The dirt basket of a pool cleaner is lifted by two folding side handles; this is the right one. Folded, it must also lock the basket down. Datum: its pivot on the basket's wall.

The pivot is a 6.5 mm stub, 4 mm long, with a screw and a 9 mm washer. A 3 mm stop peg stands 7.8 mm from it, 75° below the rearward direction of the basket's rim. The rim passes 13 mm above the pivot and falls 15° towards the front; a 2.8 mm screen lies on it, and the closed lid is 29 mm above the pivot.

The shell's opening leaves 14 mm beside the basket's wall. A fixed tab there has its underside 11.8 mm above the pivot, from 6 mm ahead of it to 3 mm behind, starting 8 mm off the wall. Raising takes 105°. One hand may lift the whole basket, 15 N. Wet fingers must find the grip. 20,000 a year.

Lock, stops and grip are all in one flat PP plate, 3 mm thick, parted in its middle.

The lock is a 5 mm peg, 8.5 mm from the pivot. Folded, it stands under the shell's tab, 10° past upright, so a pull on the basket turns the handle further shut. Raised by 105°, the peg has swung to the rear and clears the tab. No catch or spring is needed.

A curved slot, 3.3 mm wide, runs on the basket's stop peg and ends the swing both ways.

The arm lies forward along the rim and reaches 80 mm from the pivot. Its grip rises to 26 mm above the pivot line, which is 10 mm above the screen and still under the lid. A lip along the top edge, 4 mm high, gives wet fingertips a hold. The opening, about 57 x 26 mm inside a 6 mm border, stands on end when the handle is raised. Three fingers then go through it one above another; side by side under the top border, 26 mm wide, there is room for only one.

The part in FreeCAD (millimetres):

```python
"""Right basket handle. It lies along -x from its pivot: x runs rearward along the rim, y upward and square to it, z outward.
z = 0 is the plate's middle, 2.2 mm off the basket's wall. The curved slot runs on the basket's peg; its own peg turns under the shell's tab as it folds.
Folded, its grip stands above the screen, with a lip for the fingertips; raised, it takes three fingers one above another."""

import math
import FreeCAD as App
import Part
from FreeCAD import Vector

DRAFT = 1.0
BOSS = {2.9: 6.5, 3.5: 7.5, 4.2: 9.0}
RIM = ((-167, 219), (55, 280), (169, 241), 120)  # the shell's top
SLOPE = math.degrees(math.atan2(RIM[1][1] - RIM[0][1], RIM[1][0] - RIM[0][0]))
BASKET_X = 106
BAIL_L = 92
BAIL_W = 24
BAIL_T = 3
BAIL_SWING = 105
BAIL_TOP, BAIL_BAR, BAIL_LIP = 26, 6, 4
BAIL_X = BASKET_X + 0.3 + BAIL_T / 2
STOP_PEG, LOCK_PEG, LOCK_D, LOCK_X = (7.8, -75), (8.5, 100), 5, (113.6, 117.6)  # pegs: radius and angle, the stop's from the rim, the lock's from the level, 10 degrees past centre; LOCK_X: where the tab starts and the lock ends, from the cleaner's middle
UP = Vector(0, 0, 1)


def tan(degrees):
    return math.tan(math.radians(degrees))


def polar(r, degrees, z=0.0):
    return Vector(r * math.cos(math.radians(degrees)), r * math.sin(math.radians(degrees)), z)


def outline(points, z, inset=0.0):
    """A closed wire at height z through corners (u, v) or (u, v, radius), moved inward by inset."""
    at = [Vector(p[0], p[1], z) for p in points]
    hand = math.copysign(1, sum(a.x * b.y - a.y * b.x for a, b in zip(at, at[1:] + at[:1])))
    corners = []
    for k, p in enumerate(points):
        a, b = (at[k] - at[k - 1]).normalize(), (at[(k + 1) % len(at)] - at[k]).normalize()
        turn = math.atan2(a.cross(b).z, a.dot(b))
        left = Vector(-a.y - b.y, a.x + b.x, 0).normalize()
        tip = at[k] + left * (hand * inset / math.cos(turn / 2))
        if len(p) < 3 or not p[2]:
            corners.append([tip])
            continue
        r = max(p[2] - inset * math.copysign(1, turn * hand), 0.2)
        leg = r * abs(math.tan(turn / 2))
        corners.append([tip - a * leg, tip + left * math.copysign(r / math.cos(turn / 2) - r, turn), tip + b * leg])
    edges = []
    for c, following in zip(corners, corners[1:] + corners[:1]):
        if len(c) == 3:
            edges.append(Part.Arc(*c).toShape())
        edges.append(Part.LineSegment(c[-1], following[0]).toShape())
    return Part.Wire(edges)


def prism(points, start, end, draft=DRAFT, inset=0.0):
    """The outline carried along z from start to end; it narrows by draft on the way."""
    if not draft:
        return Part.Face(outline(points, start, inset)).extrude(UP * (end - start))
    return Part.makeLoft([outline(points, start, inset), outline(points, end, inset + abs(end - start) * tan(draft))], True, True)


def box(u0, u1, v0, v1, r=0):
    return [(u0, v0, r), (u1, v0, r), (u1, v1, r), (u0, v1, r)]


def arc_slot(r, start_angle, end_angle, width, z, height):
    """A slot with round ends, bent about the z axis."""
    w = width / 2
    middle = (start_angle + end_angle) / 2
    edges = [
        Part.Arc(polar(r + w, start_angle, z), polar(r + w, middle, z), polar(r + w, end_angle, z)).toShape(),
        Part.Arc(polar(r + w, end_angle, z), polar(r, end_angle, z) + polar(w, end_angle + 90), polar(r - w, end_angle, z)).toShape(),
        Part.Arc(polar(r - w, end_angle, z), polar(r - w, middle, z), polar(r - w, start_angle, z)).toShape(),
        Part.Arc(polar(r - w, start_angle, z), polar(r, start_angle, z) + polar(w, start_angle - 90), polar(r + w, start_angle, z)).toShape(),
    ]
    return Part.Face(Part.Wire(edges)).extrude(UP * height)


(r, angle), half, end = STOP_PEG, BAIL_W / 2, BAIL_W / 2 - BAIL_L
low, high = -BAIL_T / 2, BAIL_T / 2

pivot_end = Part.makeCylinder(half, BAIL_T, Vector(0, 0, low), UP, 180).rotated(Vector(0, 0, 0), UP, -90)
plate = prism([(end, -half, 8), (0, -half), (0, half), (-half, half), (-BAIL_TOP, BAIL_TOP, 8), (end, BAIL_TOP, 8)], low, high, 0)
opening = prism([(end, -half, 9), (-half + 1, -half, 9), (-half + 1, half - 1, 9), (-BAIL_TOP, BAIL_TOP, 9), (end, BAIL_TOP, 9)], low, high, 0, BAIL_BAR)
pivot_hole = Part.makeCylinder(BOSS[2.9] / 2 + 0.15, BAIL_T, Vector(0, 0, low))
slot = arc_slot(r, angle + 1, angle + BAIL_SWING - 1, 3.3, low, BAIL_T)
handle = plate.fuse(pivot_end).removeSplitter()
handle = handle.cut(opening).cut(pivot_hole).cut(slot)

lip = prism(box(end + 9, -BAIL_TOP - 6, BAIL_TOP - 2.4, BAIL_TOP - 0.2, 0.8), 0, BAIL_T / 2 + BAIL_LIP)
lock_length = LOCK_X[1] - BAIL_X
lock = Part.makeCone(LOCK_D / 2, LOCK_D / 2 - lock_length * tan(0.6), lock_length, polar(LOCK_PEG[0], LOCK_PEG[1] - SLOPE))
handle = handle.fuse(lip).fuse(lock).removeSplitter()

result = handle
Part.show(result)
```
